Lid of a 15 A push switch. Datum: button axis; z from the wall.

- Closes a box of 39.4 x 20.8 with its rim at z = -3.5. Wedges on the long sides at x = ±16.7 are 2.8 wide and 0.6 proud, with ledges at z = -9. The next device starts at y = -11.8.
- Held by a frame: underside z = 0, side faces x = ±22, slots 9 long at y = 0 from z = -8.2 to -6, window x = ±19.
- Guides a button of 18 x 16.6, top at z = 6.4, stroke 2. It has 1.6 mm keys at x = 0 and lugs at x = ±5.2 that stop at z = 1.8.
- Seats a 14.2 mm spring at z = -2.3. A cam foot, 3 wide, passes within x = ±4.65.
- Carries the handle's two 2.8 mm bearings at x = -17.4, z = 5, centred on y = -4.5 and 8.5, under up to 50 N. The handle's 8 mm claw stops at z = 3.2, x = 10.
- 200,000 a year.

The lid has to snap both to the box and into the frame, near live parts, so it is moulded in PC V0, which is tough and flame-retardant.

Four holed tabs, 1.3 mm thick, pass over the wedges. They just fit inside the limit toward the next device. One claw on each side springs into the frame's slots.

A guide wall rises round the button to z = 5.2. At the keys it continues to 7.2, because narrow, long guides stop the button from cocking better than its broad sides. Windows in the wall catch the lugs and the handle's claw. A recess 0.3 mm deep centres the spring.

The handle turns on 2.6 mm pins at both ends of a solid post. With the whole 50 N on one pin, 1 mm out, the bending stress is 50 / 1.73 = 29 MPa, about half of what PC stands.

The mould parts at the deck, and two slides form the pins.

CAD program (CadQuery, mm):

```python
"""Switch cover."""

import cadquery as cq

DRAFT, PLAY = 0.6, 0.2  # degrees on moulded walls; running play a side
WALL = 1.2
FLANGE_X = 22
SLOT_L, SLOT_Z = 9, (-8.2, -6)  # for the claws
DEVICE_W = 39.4
SWITCH_H = 20.8
DECK = -2
SEAM = -3.5
LATCH_X, LATCH_Z, LATCH_T = 16.7, -9, 1.3
SHAFT_X, SHAFT_Z, SHAFT_D, SHAFT_L, POST_Y = -17.4, 5, 2.6, 2.2, (-3.5, 7.5)
CLAW_W = 8
CLAW_Z = 3.2
BUTTON_W = 18
BUTTON_H = 16.6
BUTTON_Z = 6.4
TOWER_Z = 5.2
LUG_X, LUG_W, LUG_Z = 5.2, 2, 1.8
SPLINE_W, SPLINE_Z = 1.6, 7.2  # two narrow splines guide the button, so that it can't cock
CAM_SHIFT = 1.6
CAM_FOOT = 6.1
COIL_SEAT = DECK - 0.3
RETURN_COIL = (0.7, 14.2, 2, 9.5, BUTTON_Z - WALL - COIL_SEAT)


def block(w, h, z0, z1, at=(0, 0), r=0, draft=DRAFT):
    """A rectangle at z0, with corners r, that narrows on its way up or down to z1."""
    outline = cq.Sketch().rect(w, h)
    if r:
        outline = outline.vertices().fillet(r)
    body = cq.Workplane("XY").placeSketch(outline).extrude(abs(z1 - z0), taper=draft)
    if z1 < z0:
        body = body.mirror("XY")
    return body.translate((at[0], at[1], z0))


def prism(points, width, widest):
    """A profile in x and z, width wide about y = 0; its ends draft away from the height widest."""
    envelope = block(200, width, widest, widest + 20).union(block(200, width, widest, widest - 20))
    return cq.Workplane("XZ").polyline(points).close().extrude(width / 2, both=True).intersect(envelope)


def rod(d, y0, y1, x, z):
    """A pin along y."""
    return cq.Workplane("XZ", origin=(x, y0, z)).circle(d / 2).extrude(y0 - y1)


def peg(d, z0, z1):
    """A pin along z."""
    return cq.Workplane("XY", origin=(0, 0, z0)).circle(d / 2).extrude(z1 - z0)


def four(part):
    """A part and its mirror images in the other three quarters."""
    return part.mirror("YZ", union=True).mirror("XZ", union=True)


def device_lid(h):
    """The deck, its claws for the frame and its four holed tabs."""
    low, high = SLOT_Z
    claw = prism([(-3.6, SEAM), (-3.6, -PLAY), (-1, -PLAY), (-0.2, -1), (-0.1, high - 0.2), (0.7, low + 0.4), (0.7, low),
                  (-1.3, low), (-1.4, -1.5), (-2.3, -1.5), (-2.3, SEAM)], SLOT_L - 0.6, DECK)
    claws = claw.translate((FLANGE_X, 0, 0)).mirror("YZ", union=True)
    tab = (
        block(5.8, 2, DECK, SEAM, (LATCH_X, h / 2 - 0.5), draft=0)
        .union(block(5.8, LATCH_T, DECK, LATCH_Z - 1.8, (LATCH_X, h / 2 + LATCH_T / 2 + 0.05)))
    )
    window = block(3.2, 3, DECK, LATCH_Z - 0.15, (LATCH_X, h / 2 + 1.3))
    return (
        block(DEVICE_W, h, DECK, SEAM, r=1, draft=0)
        .union(claws)
        .union(four(tab))
        .cut(four(window))
    )


w, h = BUTTON_W + 2 * PLAY, BUTTON_H + 2 * PLAY
result = (
    device_lid(SWITCH_H)
    .union(block(w + 2 * WALL + 0.1, h + 2 * WALL + 0.1, DECK, TOWER_Z, r=1.5))  # guide of the button
    .union(block(SPLINE_W + 4, h + 2 * WALL - 0.1, TOWER_Z, SPLINE_Z, draft=0))
    .cut(block(w + 0.2, h + 0.1, SPLINE_Z, DECK, r=0.5))
    .cut(block(SPLINE_W + PLAY, SWITCH_H, SPLINE_Z, DECK, draft=0))
    .cut(peg(RETURN_COIL[1] + 0.3, COIL_SEAT, DECK))
    .cut(block(CAM_FOOT + 2 * (CAM_SHIFT + PLAY), 4, SEAM, DECK, r=0.5, draft=0))
    .cut(four(block(LUG_W + 0.5, 2 * WALL + 0.4, SEAM, LUG_Z, (LUG_X, h / 2 + WALL))))
    .cut(block(WALL + 0.4, CLAW_W + 0.6, SEAM, CLAW_Z, ((w + WALL) / 2, 0)))
    .union(block(SHAFT_D + 0.3, POST_Y[1] - POST_Y[0], DECK, SHAFT_Z + SHAFT_D / 2 + 0.2, (SHAFT_X, sum(POST_Y) / 2)))
    .union(rod(SHAFT_D, POST_Y[0] - SHAFT_L, POST_Y[1] + SHAFT_L, SHAFT_X, SHAFT_Z))
)
```
